Body of a quadcopter that often hits walls; 1,000 a year. Sizes are in mm from the centre of its underside, z up. Motors stand at (±26.5, ±26.5), each held from below by three M1.4 x 4 screws on a 6.6 circle, one outward. Their coils start 2.3 above the mounting face, and a 3 mm shaft clip hangs under it. Each pulls up 0.4 N. Four rubber feet, 4.2 across, stand at z 4 on (±18, 0) and (0, ±18), with a 1.4 screw down through each to z 1. Motor plugs, 5.5 x 3.2, must pass from each motor and rise to sockets over (±13.3, ±4.75). A cell 18 wide lies along y and presses on z 0 with 5 N. Its strap's ears, 1 thick, have 2.8 holes at x ±12.7 and ±18; a 1.4 screw with a 4.2 head enters at ±12.7. Propellers turn above z 10.

Ribs, posts and wire openings point several ways, so I sinter the frame in PA12 powder, lying flat. Nylon also bends in a crash before it breaks.

The motor pads are 2.2 mm thick. A 4 mm screw then enters the motor by 1.8 mm and stops 0.5 mm short of the coils. A 3.6 mm hole clears the shaft clip.

Each arm is two ribs that rise to a 7.3 mm bridge, below the propellers. The leads lie between them, and a 6.6 x 3.6 mm window passes the plug. The centre stays open for the sockets, crossed by two rails that back the cell.

The posts have 1.15 mm pilots, in which 1.4 mm screws form their threads. These are drilled, because powder bakes onto deep holes. Each post swells inward to keep the waist strong beside its hole. The ribs start to rise under the outer side of each rubber foot and would reach about 0.7 mm into it. I therefore cut them down to z 4 within a 4.8 mm circle round each post, so that the foot sits flat and 0.3 mm clear of them.

Under the frame, 2.8 mm spigots locate the strap. They are 0.8 mm high, so a screw head seats on the spigot and pinches the 1 mm ear by only 0.2 mm.

The model, in CadQuery:

```python
"""Frame."""

import math
import cadquery as cq

SIDES = (1, -1)
WHEELBASE = 75
ARM = WHEELBASE / 2
POST_AT = 18  # whoop board pattern, 25.5 square, turned 45 degrees
PAD_TOP, POST_TOP, BRIDGE_TOP = 2.2, 4, 7.3
ROTORS = {"front right": (225, 1, 96), "front left": (315, -1, 99), "rear left": (45, 1, 85), "rear right": (135, -1, 103)}
WAIST = 19.7  # half width between two arms
WAIST_FILLET, FRAME_EDGE, RIB_EDGE, RIDGE_FILLET = 9, 0.4, 0.3, 2
PAD_R = 5.7
ARM_TAPER = 6.5  # degrees a side
WALL_UPRIGHT, WALL_LEAN = 1.9, 11  # the outer wall stands upright so far, then leans in
RIDGE = ((13.6, POST_TOP), (17, BRIDGE_TOP), (19, BRIDGE_TOP), (33, PAD_TOP))  # the ribs' top along the arm
BAY_SIDE, BAY_BRIDGE, BAY_FILLET = 17, 17, 4  # the open centre
SLOT_BOTTOM = (19.6, 5.6, 31.6, 4.2, 4.2, 3.4)  # root and its half width, end and its half width, their corner radii
SLOT_TOP = (18.2, 6.6, 31.8, 4.5, 3, 3.4)
WINDOW_W, WINDOW_Z, WINDOW_R = 6.6, (2.7, 6.3), 0.6  # the motor lead passes here, plug first
POST_D, SEAT_R, SEAT_FILLET = 3.3, 3.3, 1.5  # each post swells into the bay, so that the waist keeps its section at the hole
FOOT_SEAT_D = 4.8  # the ribs are cut flat here, clear of the rubber foot
RAIL_X, RAIL_W, RAIL_H = 5.2, 2.4, 2.2  # the cell lies against these
ANCHOR_AT, ANCHOR_D = 12.7, 3.4  # the strap is screwed to a rib between rail and post
SPIGOT_D, SPIGOT_H = 2.8, 0.8  # two pass through each ear of the strap, and the screw's head seats on the inner one
SPIGOTS = [(s * x, 0) for x in (ANCHOR_AT, POST_AT) for s in SIDES]
MOTOR_PCD = 6.6
CLEAR_D = 1.6  # for 1.4 screws
PILOT_D = 1.15  # a 1.4 screw forms its own thread here, and the plastic locks it
RELIEF_D = 3.6  # round the shaft's clip
LEAD_IN = 0.2
SPARE_AT, SPARE_D = 4.1, 1.1


def frame_plan(inset=0):
    """The frame's outline from above, drawn in by inset."""
    taper, waist, pad = math.radians(ARM_TAPER), WAIST - inset, PAD_R - inset
    touch = (ARM + pad * math.sin(taper), pad * math.cos(taper))
    root = touch[1] + touch[0] * math.tan(taper)
    diagonal = waist * math.sqrt(2)
    neck = (diagonal - root) / (1 - math.tan(taper))  # the arm's side meets the waist here
    half = diagonal - neck

    def on_arm(x, y, angle):
        return polar(x, angle, polar(y, angle + 90))

    plan = cq.Workplane().moveTo(*on_arm(neck, half, -45))
    for angle in (45, 135, 225, 315):
        plan = (
            plan.lineTo(*on_arm(neck, -half, angle))
            .lineTo(*on_arm(touch[0], -touch[1], angle))
            .threePointArc(on_arm(ARM + pad, 0, angle), on_arm(*touch, angle))
            .lineTo(*on_arm(neck, half, angle))
        )
    return (
        cq.Sketch()
        .face(plan.close().val())
        .vertices()
        .filter(lambda v: math.hypot(v.X, v.Y) < ARM - PAD_R)
        .fillet(WAIST_FILLET + inset)
        .reset()
    )


def slot_outline(root, root_w, end, end_w, root_r, end_r):
    outline = cq.Workplane().polyline([(root, -root_w), (end, -end_w), (end, end_w), (root, root_w)]).close()
    return (
        cq.Sketch()
        .face(outline.val())
        .vertices("<X")
        .fillet(root_r)
        .reset()
        .vertices(">X")
        .fillet(end_r)
        .reset()
    )


def polar(r, angle, at=(0, 0)):
    return (at[0] + r * math.cos(math.radians(angle)), at[1] + r * math.sin(math.radians(angle)))


def pad_holes():
    """Diameter and places of each kind of hole in the motor pads."""
    kinds = ((RELIEF_D, 0, [0]), (CLEAR_D, MOTOR_PCD / 2, (0, 120, 240)), (SPARE_D, SPARE_AT, (45, -45)))
    return [(d, [polar(r, arm + a, polar(ARM, arm)) for arm, _, _ in ROTORS.values() for a in angles]) for d, r, angles in kinds]


top = BRIDGE_TOP + 0.2
slot = [slot_outline(*sizes).moved(cq.Location((0, 0, z))) for z, sizes in ((0, SLOT_BOTTOM), (top, SLOT_TOP))]
leaning = [
    frame_plan((z - WALL_UPRIGHT) * math.tan(math.radians(WALL_LEAN))).moved(cq.Location((0, 0, z)))
    for z in (WALL_UPRIGHT, top)
]

# what lies over one arm's ribs
ridge_line = cq.Workplane().polyline(
    [(0, POST_TOP), *RIDGE, (WHEELBASE, PAD_TOP), (WHEELBASE, 2 * top), (0, 2 * top)]
).close()
profile = (
    cq.Sketch()
    .face(ridge_line.val())
    .vertices()
    .filter(lambda v: 0 < v.X < RIDGE[-1][0] - 1)
    .fillet(RIDGE_FILLET)
    .reset()
)
sector = (
    cq.Workplane()
    .polyline([(0, 0), (WHEELBASE, -WHEELBASE), (WHEELBASE, WHEELBASE)])
    .close()
    .extrude(2 * top)
)
sky = cq.Workplane("XZ").placeSketch(profile).extrude(WHEELBASE, both=True).intersect(sector)

# one arm's slot and the window in its bridge
window = (
    cq.Workplane("YZ", origin=(BAY_BRIDGE - 1, 0, sum(WINDOW_Z) / 2))
    .rect(WINDOW_W, WINDOW_Z[1] - WINDOW_Z[0])
    .extrude(6)
    .edges("|X")
    .fillet(WINDOW_R)
)
ways = cq.Workplane().placeSketch(*slot).loft(ruled=True).union(window)

bay = (
    cq.Sketch()
    .rect(2 * BAY_SIDE, 2 * BAY_SIDE)
    .rect(2 * BAY_BRIDGE, 2 * BAY_BRIDGE, angle=45, mode="i")
    .vertices()
    .fillet(BAY_FILLET)
    .reset()
    .parray(POST_AT, 0, 360, 4)
    .circle(SEAT_R, mode="s")
    .reset()
    .vertices()
    .filter(lambda v: min(abs(v.X), abs(v.Y)) < SEAT_R)
    .fillet(SEAT_FILLET)
    .reset()
)

arms = cq.Workplane().polarArray(0, 45, 360, 4)
frame = (
    cq.Workplane()
    .placeSketch(frame_plan())
    .extrude(WALL_UPRIGHT)
    .faces("<Z")
    .edges()
    .fillet(FRAME_EDGE)
    .union(cq.Workplane().placeSketch(*leaning).loft(ruled=True))
    .cut(arms.eachpoint(lambda loc: sky.val().moved(loc)))
    .cut(arms.eachpoint(lambda loc: ways.val().moved(loc)))
    .cut(cq.Workplane().placeSketch(bay).extrude(top))
)

upper = [
    edge
    for face in frame.faces().vals()
    if face.normalAt().z > 0.5 and not PAD_TOP + 0.1 < face.Center().z < WINDOW_Z[0] + WINDOW_R
    for edge in face.Edges()
]
rims = [edge for edge in upper if sum(edge.isSame(other) for other in upper) == 1]
frame = frame.newObject(rims).fillet(RIB_EDGE)

posts = cq.Workplane().polarArray(POST_AT, 0, 360, 4).circle(POST_D / 2).extrude(POST_TOP)
rails = cq.Workplane().pushPoints([(s * RAIL_X, 0) for s in SIDES]).rect(RAIL_W, 2 * POST_AT).extrude(RAIL_H)
ribs = (
    cq.Workplane()
    .pushPoints([(s * (RAIL_X + POST_AT) / 2, 0) for s in SIDES])
    .rect(POST_AT - RAIL_X, RAIL_W)
    .extrude(RAIL_H)
)
anchors = cq.Workplane().polarArray(ANCHOR_AT, 0, 360, 2).circle(ANCHOR_D / 2).extrude(RAIL_H)
spigots = cq.Workplane().pushPoints(SPIGOTS).circle(SPIGOT_D / 2).extrude(-SPIGOT_H)
frame = frame.union(posts).union(rails).union(ribs).union(anchors).union(spigots)

post_tops = cq.Workplane(origin=(0, 0, POST_TOP))
spigot_ends = cq.Workplane(cq.Plane((0, 0, -SPIGOT_H), (1, 0, 0), (0, 0, -1)))
frame = (
    frame.cut(post_tops.polarArray(POST_AT, 0, 360, 4).circle(FOOT_SEAT_D / 2).extrude(top))
    .copyWorkplane(post_tops)
    .polarArray(POST_AT, 0, 360, 4)
    .cskHole(PILOT_D, PILOT_D + 2 * LEAD_IN, 90, POST_TOP + SPIGOT_H)
    .copyWorkplane(spigot_ends)
    .pushPoints([(s * ANCHOR_AT, 0) for s in SIDES])
    .cskHole(PILOT_D, PILOT_D + 2 * LEAD_IN, 90, RAIL_H + SPIGOT_H)
)
for d, places in pad_holes():
    frame = frame.cut(cq.Workplane().pushPoints(places).circle(d / 2).extrude(2 * PAD_TOP))

result = frame
```
